A tilting camera head has two end stops that the user sets along a curved slot. Each stop needs a limit switch that moves with it.

- Slot: 9 mm wide, on a 95 mm radius, through a 20 mm plate of aluminium 6061-T6.
- The stop sits on the front of the plate. An M8 bolt with a 13 mm head comes through the slot from behind and clamps it with 15 kN. This part goes under that head.
- The switch is an M8 × 1 barrel, 30 mm long, with one nut. It reaches through the same slot, to 0.5 mm beyond the front.
- In front, an arm 30 mm wide swings at 95 mm radius until it meets the stop's rubber tyre, 36 mm across. The switch must see the arm from 15 degrees before contact, and still see it at contact.
- Free depth behind the plate: 30 mm.
- 120 a year.

A bare bolt head would rest on two slivers beside the slot, 26 mm² together, and 15 kN would crush the aluminium at nearly 580 MPa. A steel tab 3 mm thick and 20 mm wide spreads that to about 120 mm² and 126 MPa. So the tab is the bolt's washer first, and the switch's bracket second.

The switch sits 44 mm from the bolt. On the 95 mm radius that is 26.8 degrees. At contact the arm's middle is 20.3 degrees from the stop, and the arm reaches 9.1 degrees to each side. It therefore covers the switch 15.5 degrees before contact, and still covers it at contact.

One hole is 8.4 mm for the bolt. The other is tapped M8 × 1, so the barrel screws in to the right depth and its single nut locks it. As the barrel stands in the slot too, the tab can't swing round when the bolt is tightened. It is laser-cut from S235 with round ends, then zinc-plated.

The part in build123d (millimetres):

```python
"""Stop tab. The washer of a stop's bolt; it carries the switch, which stands in the same slot and keeps it from turning."""

from build123d import *

UNDER = (Align.CENTER, Align.CENTER, Align.MAX)
CUT = Mode.SUBTRACT
TAB_T = 3
TAB_W = 20
SWITCH_AHEAD = 44


def holes(places, diameter, depth, lead_in=0):
    with Locations(*places):
        Cylinder(diameter / 2, depth, align=UNDER, mode=CUT)
        if lead_in:
            Cone(diameter / 2, diameter / 2 + lead_in, lead_in, align=UNDER, mode=CUT)


with BuildPart() as part:
    with BuildSketch():
        with Locations((SWITCH_AHEAD / 2, 0)):
            SlotCenterToCenter(SWITCH_AHEAD, TAB_W)
    extrude(amount=-TAB_T)
    holes([Pos(0, 0, 0)], 8.4, TAB_T)
    holes([Pos(SWITCH_AHEAD, 0, 0)], 8, TAB_T)

result = part.part
```
